Please design the lid over the flight electronics in the roof of our survey quadcopter. Heights are from the ground, x runs aft from the aircraft's centre.

The opening runs from x = -97.8 to 84.3, 76 mm wide at its ends and about 113 mm at its widest. The lid continues the roof: crown at 389 mm in front, 406 mid-length, about 393 at the rear, falling to both sides. Under its edge lies a 5 mm ledge with foam tape 2 mm thick, to be squeezed to 1.4 mm. Four bosses with M2 inserts stand at y = ±39.5: tops at 384.4 mm (x = -80) and 386.7 mm (x = 72).

The lid also carries a satellite antenna, 28.4 mm across, with its base at x = -5, 420 mm up. Its 1/4-36 jack clamps a 2.5 mm wall and reaches 9 mm below the base. Rain and sun, IP54; 120 a year.

The lid has a double-curved skin, carries little load and is needed 120 times a year, so I print it in PA12 powder and paint it. No mould is needed and the skin can be thin: 1.2 mm at the front, up to 1.4 mm mid-length.

Four 7 mm feet reach down to the inserts' bosses. They stop the lid hard, so the tape is squeezed to 1.4 mm however tight the screws are. Each foot has a 4.2 mm counterbore for an M2 cap screw, with its seat 2.8 mm above the boss. The screw holes would leak inside the tape's line, so each foot ends in a recess 5.2 mm wide and 0.75 mm deep for a 1 mm O-ring.

The antenna stands on a hollow pedestal that tapers from 38 to 31 mm across. Its top is 2.5 mm thick with a 6.5 mm hole for the jack. The jack's tail ends at 411 mm, inside the pedestal and clear of the electronics below.

The part in FreeCAD (millimetres):

```python
"""Hatch."""

import math

import FreeCAD as App
import Part
from FreeCAD import Vector

WALL = 1.2
HALF_WIDTH = 61
ROOF = [(-152, 46, 360.5, 334), (-126, 44, 372.5, 349), (-97, 39, 386, 363.5), (-57, 34, 397, 383), (-18, 33, 403, 390),
        (18, 33, 403.5, 388), (57, 34, 398.5, 380), (99, 39, 385.5, 367), (131, 46, 371.5, 354)]
CROWN = 2.6
HATCH_EDGE = [(-84, 48), (-59, 53.5), (-25, 56), (15, 56), (45, 54), (72, 50.5)]
HATCH_FRONT, HATCH_REAR, HATCH_END_HALF = -97.5, 84, 38
HATCH_SEAT = {-80: 387.2, 72: 389.5}  # x of each pair of screws, and the height of their heads' seats
HATCH_BOSS, HATCH_GLAND = 2.8, (5.2, 0.75)  # under each head, with an O-ring in its foot
HATCH_SCREWS = [(x, y) for x in HATCH_SEAT for y in (-39.5, 39.5)]
ANTENNA_X = -5
ANTENNA_Z = 420


def half_section(outside):
    """The half section of a turned piece, to be revolved about z."""
    points = [*outside, (0, outside[-1][1]), (0, outside[0][1]), outside[0]]
    return Part.Face(Part.makePolygon([Vector(r, 0, z) for r, z in points]))


def turned(outside):
    return half_section(outside).revolve(Vector(0, 0, 0), Vector(0, 0, 1), 360)


def rod(d, start, way, length):
    return Part.makeCylinder(d / 2, length, Vector(*start), way)


UP, DOWN = Vector(0, 0, 1), Vector(0, 0, -1)


def upright(face, z0=200, z1=430):
    return face.translated(Vector(0, 0, z0)).extrude(UP * (z1 - z0))


def under_roof(depth=0):
    """All that lies under the roof, or under a skin of that depth."""
    sections = []
    for x, crease_y, crease_z, shoulder_z in ROOF:
        fall = (crease_z - shoulder_z) / (HALF_WIDTH - crease_y)
        y, z = crease_y - 0.4 * depth, crease_z - 1.1 * depth
        edge = shoulder_z - 3 * fall - depth * math.hypot(1.1, fall)
        crown = Part.Arc(Vector(x, -y, z), Vector(x, 0, z + CROWN), Vector(x, y, z)).toShape()
        sides = Part.makePolygon([
            Vector(x, y, z),
            Vector(x, HALF_WIDTH + 3, edge),
            Vector(x, HALF_WIDTH + 3, 250),
            Vector(x, -HALF_WIDTH - 3, 250),
            Vector(x, -HALF_WIDTH - 3, edge),
            Vector(x, -y, z),
        ])
        sections.append(Part.Wire([crown, *sides.Edges]))
    return Part.makeLoft(sections, True, False, False, 8)


def hatch_plan():
    """The hatch seen from above."""
    front_x, rear_x, end = HATCH_FRONT, HATCH_REAR, HATCH_END_HALF
    points = [Vector(x, y, 0) for x, y in HATCH_EDGE]
    edge = Part.BSplineCurve()
    edge.interpolate(points)
    edge_shape = edge.toShape()
    front = Part.BSplineCurve()
    front.interpolate(
        Points=[Vector(front_x, end, 0), points[0]],
        InitialTangent=Vector(0.3, 1, 0),
        FinalTangent=edge_shape.tangentAt(edge.FirstParameter),
    )
    rear = Part.BSplineCurve()
    rear.interpolate(
        Points=[points[-1], Vector(rear_x, end, 0)],
        InitialTangent=edge_shape.tangentAt(edge.LastParameter),
        FinalTangent=Vector(0, -1, 0),
    )

    # One smooth curve along each side
    side_curve = front
    side_curve.join(edge)
    side_curve.join(rear)
    side = side_curve.toShape()
    return Part.Face(Part.Wire([
        Part.makeLine(Vector(front_x, -end, 0), Vector(front_x, end, 0)),
        side,
        Part.makeLine(Vector(rear_x, end, 0), Vector(rear_x, -end, 0)),
        side.mirror(Vector(0, 0, 0), Vector(0, 1, 0)),
    ]))


hatch = upright(hatch_plan(), 370).common(under_roof())
hatch = hatch.cut(under_roof(WALL))

antenna = Vector(ANTENNA_X, 0, 0)
hatch = hatch.fuse(turned([(19, 404.3), (19, 405.6), (17.2, 407.2), (16.4, 409.5), (15.6, ANTENNA_Z)]).translated(antenna))
hatch = hatch.cut(turned([(14.6, 400), (14, ANTENNA_Z - 2.5)]).translated(antenna))
hatch = hatch.cut(Part.makeCylinder(3.25, 430, antenna))

boss_roof = under_roof(0.4)
for x, y in HATCH_SCREWS:
    hatch = hatch.fuse(rod(7, (x, y, HATCH_SEAT[x] - HATCH_BOSS), UP, 20).common(boss_roof))
    hatch = hatch.cut(rod(4.2, (x, y, HATCH_SEAT[x]), UP, 20))
    hatch = hatch.cut(rod(2.4, (x, y, HATCH_SEAT[x]), DOWN, 5))
    hatch = hatch.cut(rod(HATCH_GLAND[0], (x, y, HATCH_SEAT[x] - HATCH_BOSS), UP, HATCH_GLAND[1]))

result = hatch.removeSplitter()
Part.show(result)
```
